Between the two rollers of a short infeed conveyor, the belt must be held flat under snack bags, with no more than 1 kg on it at a time. The rollers are 80 mm in diameter with axes 744 mm apart; the belt is 196 mm wide and returns along their undersides. Two side cheeks, 212 mm apart inside, offer three M5 screws each at the height of the roller axes, one in the middle and one 260 mm to either side. Crumbs and salt get everywhere, surfaces are wiped by hand, and 30 conveyors are built a year.

Salt and a rubbing belt rule out paint, so I use 304 sheet. With so little load, 1.5 mm is enough once its edges are folded down.

The result is a channel, 212 mm wide to fill the space between the cheeks. Its bends leave about 205 mm of flat top, so the 196 mm belt never rides on a curve. At 650 mm long, it leaves 7 mm to each roller.

The top sits 0.3 mm below the line across the rollers. The rollers therefore carry the belt's tension, and the bed only supports the bags.

The legs are 52 mm deep: far enough to reach the screws at axis height, and still 28 mm clear of the returning belt. An M5 thread would have fewer than two turns in this sheet, so each leg has three 7 mm holes for rivet nuts. The channel also ties the cheeks together at the right distance.

The model, in CadQuery:

```python
"""Slider bed, drawn upside down: its top is z = 0, its legs stand along +z, and the belt runs along x. The roller axes are at z = 39.7."""

import cadquery as cq

RIVET_NUT = {5: (7, 12), 6: (9, 14)}  # hole and length, by thread size
THIN = 1.52
SHEET = 3.04
LIGHT = 4.76
MEDIUM = 6.35
HEAVY = 7.94
BEND_R = {THIN: 2, SHEET: 4, LIGHT: 6, MEDIUM: 10, HEAVY: 10}


def row(pitch, count):
    """Places at an even pitch about the middle."""
    return [pitch * (k - (count - 1) / 2) for k in range(count)]


WEAR_GAP = 0.3
INFEED_W = 200
ROLLER_D = 80
SLIDER_L, SLIDER_LIP, SLIDER_SCREWS = 650, 52, row(260, 3)  # the bed under the infeed belt
AXLE_HALF = INFEED_W / 2 + 6

SLIDER_TOP = ROLLER_D / 2 - WEAR_GAP
length = SLIDER_L
half = AXLE_HALF
leg = SLIDER_LIP
screws = SLIDER_SCREWS
drop = SLIDER_TOP
d = RIVET_NUT[5][0]

inside = (
    cq.Workplane("XY", origin=(0, 0, THIN))
    .box(length, 2 * (half - THIN), leg - THIN, centered=(True, True, False))
    .edges("|X and <Z")
    .fillet(BEND_R[THIN])
)
screw_holes = (
    cq.Workplane("XZ", origin=(0, 0, drop))
    .pushPoints([(x, 0) for x in screws])
    .circle(d / 2)
    .extrude(half + 1, both=True)
)

part = (
    cq.Workplane("XY")
    .box(length, 2 * half, leg, centered=(True, True, False))
    .edges("|X and <Z")
    .fillet(BEND_R[THIN] + THIN)
    .cut(inside)
    .cut(screw_holes)
)

result = part
```
